- Drives 1.75 mm plastic filament, straight from a stepper motor's shaft.
- Datum: the motor's front face, distances measured forward along the shaft.
- Shaft: 5 mm, ending at 20 mm, with a flat 2 mm from its axis. Torque 0.35 N m; 1.8° a step.
- Filament: crosses at 11 mm, at right angles to the shaft. Its distance from the axis can follow this part. A grooved idler, 4 mm wide, presses it on with 33 N as set.
- Feed: no more than 0.2 mm a step, with at least 20 N of push.
- Room: the motor's pilot ends at 2 mm. From 16 mm on, the part turns inside a 12 mm hole.
- A hex key can reach the part only at 15 mm, through a gap 2 mm wide.
- Room temperature, some plastic dust. 20,000 a year.

Feed per step sets the diameter. At 11.4 mm outside, a turn feeds 36 mm and a step 0.18 mm, while 0.35 N m still gives 61 N at the teeth.

The teeth are 36 of module 0.3, fine enough for several to mark the filament. They are 6 mm long, wider than the filament needs, so its exact place along the shaft is not critical.

Beside them is a hub of 10 mm diameter, just under the tooth roots, so the hob runs out freely. The hub also turns inside the 12 mm hole. An M2.5 set screw sits 8.5 mm from the toothed end, where the key can reach it. It bears on the shaft's flat and ends flush with the hub.

Brass C360 turns, hobs and taps easily and is hard enough for plastic filament. Bore and outside are turned in one chucking, so the gear runs true and the grip stays even.

The part in CadQuery (millimetres):

```python
"""Drive gear. Its toothed end is at z = 0, 6.5 in front of the motor's face; z runs forward along the shaft."""

from math import acos, cos, degrees, radians, sin, tan
import cadquery as cq

M2_5 = 2.5
EDGE = 0.3
SHAFT_D = 5
MODULE, TEETH, PRESSURE_ANGLE = 0.3, 36, 20
GEAR_D = MODULE * (TEETH + 2)
GEAR_L, TEETH_L, HUB_D = 11, 6, 10
HUB_MIDDLE = (TEETH_L + GEAR_L) / 2

pitch_r = MODULE * TEETH / 2
base_r, root_r = pitch_r * cos(radians(PRESSURE_ANGLE)), pitch_r - 1.25 * MODULE


def involute(r):
    return degrees(tan(acos(base_r / r)) - acos(base_r / r))


def polar(r, angle):
    return (r * cos(radians(angle)), r * sin(radians(angle)))


# Radius and half tooth angle at each point of the flank
flank = [(r, 90 / TEETH + involute(pitch_r) - involute(r))
         for r in (base_r, (base_r + pitch_r) / 2, pitch_r, GEAR_D / 2)]
root_angle = flank[0][1]
pitch_angle = 360 / TEETH

outline = cq.Workplane("XY").moveTo(*polar(root_r, -root_angle))
for i in range(TEETH):
    middle = i * pitch_angle
    rising = [polar(r, middle - a) for r, a in flank]
    falling = [polar(r, middle + a) for r, a in reversed(flank)]
    outline = (
        outline.lineTo(*rising[0])
        .spline(rising[1:], includeCurrent=True)
        .threePointArc(polar(GEAR_D / 2, middle), falling[0])
        .spline(falling[1:], includeCurrent=True)
        .lineTo(*polar(root_r, middle + root_angle))
        .threePointArc(
            polar(root_r, middle + pitch_angle / 2),
            polar(root_r, middle + pitch_angle - root_angle),
        )
    )

hub = cq.Workplane("XY").circle(HUB_D / 2).extrude(GEAR_L).faces(">Z").edges().chamfer(EDGE)
set_screw = (
    cq.Workplane("YZ", origin=(0, 0, HUB_MIDDLE)).circle(M2_5 / 2).extrude(HUB_D / 2)
)

gear = (
    outline.close()
    .extrude(TEETH_L)
    .union(hub)
    .faces(">Z")
    .workplane(origin=(0, 0, GEAR_L))
    .hole(SHAFT_D)
    .cut(set_screw)
)

result = gear
```
